Each flank of an outdoor robot has a flat service hatch of 2 mm aluminium, and this seal keeps driven rain out of the electronics behind it; with two hatches a robot, 300 a year are needed. In millimetres aft of the drive axle and above the road, the hatch's corners are (58, 486), (58, 352), (200, 222), (400, 222), (400, 333) and (227, 486). The frame behind it has an opening that runs 30 mm inside those edges, with corner radii of 10. Four screws at (220, 468), (76, 468), (207, 240) and (382, 240) pull the hatch onto spacer heads 10 mm across, which set a gap of 2 mm to the frame. The hatch is opened for service and must seal again.

Four screws, up to 280 mm apart, must not bow a 2 mm sheet, so the seal has to be soft. Closed-cell EPDM foam holds water back, and its softest grades need little force. At 3 mm free thickness in a gap of 2 it is squeezed by a third, and the spacer heads stop anyone from crushing it. The grade ordered may push back with 5 kPa at most at that squeeze. The seal's two long runs then press with 2 x 6 x 0.005 = 0.06 N/mm, and the hatch, taken as a strip 210 wide (I = 140 mm4), bows by 5 x 0.06 x 280^4 / (384 x 70,000 x 140) = 0.5 mm, half of the squeeze. Common grades take 15 to 35 kPa and would lose most of it midway between the screws.

The ring follows the edge of the opening and is 6 mm wide. Between opening and spacer heads there are 8.5 mm at the tightest, so it passes inside all four screws. Water that follows a screw through the hatch therefore stays outside the seal. The screw runs on through an open nut in the frame, so thread locker must seal its thread, afresh at each closing. The ring needs no holes. Its outer corners have a radius of 16, which keeps the width even round the bends.

It is laser-cut in one piece from sheet: no joint to leak, and no tool to pay for. The sheet is self-adhesive on one side, and the ring is stuck to the frame, so it stays in place when the hatch comes off.

The part in build123d (millimetres):

```python
"""Side gasket."""

from build123d import *

CUT = Mode.SUBTRACT
WALL = 4
HATCH_T = 2
SEAL_W, SIDE_LIP, OPENING_R = 6, 30, 10
HATCH_SEAL = (3, WALL - HATCH_T)
SIDE_HATCH = [(58, 486, 18), (58, 352, 40), (200, 222, 18), (400, 222, 18), (400, 333, 30), (227, 486, 30)]


def rounded_polygon(corners):
    """A sketch through corners (x, y, radius)."""
    if sum(a[0] * b[1] - a[1] * b[0] for a, b in zip(corners, corners[1:] + corners[:1])) < 0:
        corners = corners[::-1]
    with BuildSketch(mode=Mode.PRIVATE) as outline:
        Polygon(*[c[:2] for c in corners], align=None)
        for x, y, r in corners:
            if r:
                fillet(outline.vertices().sort_by_distance((x, y, 0))[0], r)
    return outline.sketch


def side_opening(grow=0):
    with BuildSketch(mode=Mode.PRIVATE) as outline:
        add(rounded_polygon([(y, z, 0) for y, z, _ in SIDE_HATCH]))
        offset(amount=grow - SIDE_LIP, kind=Kind.INTERSECTION)
        fillet(outline.vertices(), OPENING_R + grow)
    return outline.sketch


with BuildPart() as ring:
    with BuildSketch():
        add(side_opening(SEAL_W))
        add(side_opening(), mode=CUT)
    extrude(amount=HATCH_SEAL[0])

result = ring.part
```
